The small sink of a wafer-cleaning bench drains into an open tub below it. This part leads the water down from the sink's strainer.
- Heights count from the tub's floor on the drain's axis.
- The strainer is polypropylene. Its socket faces down with the mouth at 146 mm, and is 32 mm in bore, 38 mm outside and 46 mm deep.
- Water enters through seven 6 mm holes at the top of that socket. Nothing below may choke them.
- Valves and air hoses stand in the same tub, so the water must be released close to the floor.
- The water carries traces of HF and HCl, at 15 to 40 °C.
- The part bears only its own weight and the running water.
- 20 are needed a year.

Water released at the socket would fall 146 mm in the open and splash the valves and hoses. A straight pipe brings the outlet down, so the part is a length of 32 mm polypropylene pipe, sawn square. PP withstands the dilute acids and welds to the PP strainer. The socket's 3 mm rim gives a fillet weld something to stand on.

The pipe is 130 mm long. With 14 mm in the socket to hold it upright, its end stands 146 + 14 − 130 = 30 mm above the floor.

That gap doesn't choke the flow: round the bore's edge it opens π x 26 x 30 = 2450 mm², against 530 mm² in the 26 mm bore. The bore in turn has more than twice the 198 mm² of the seven strainer holes. The 3 mm wall is that of the pipe as bought.

The part in FreeCAD (millimetres):

```python
"""Sink tailpipe. Leads the sink's water down to the tub's floor without a splash.

Here z counts down from the pipe's upper end, which stands 160 mm above the tub's floor.
"""

import FreeCAD as App
import Part
from FreeCAD import Vector

TAILPIPE_D = 32
TAILPIPE_LENGTH = 130
PIPE_WALL = 3

length = TAILPIPE_LENGTH
d = TAILPIPE_D
wall = PIPE_WALL

outer = Part.makeCylinder(d / 2, length)
inner = Part.makeCylinder(d / 2 - wall, length)

result = outer.cut(inner)
Part.show(result)
```
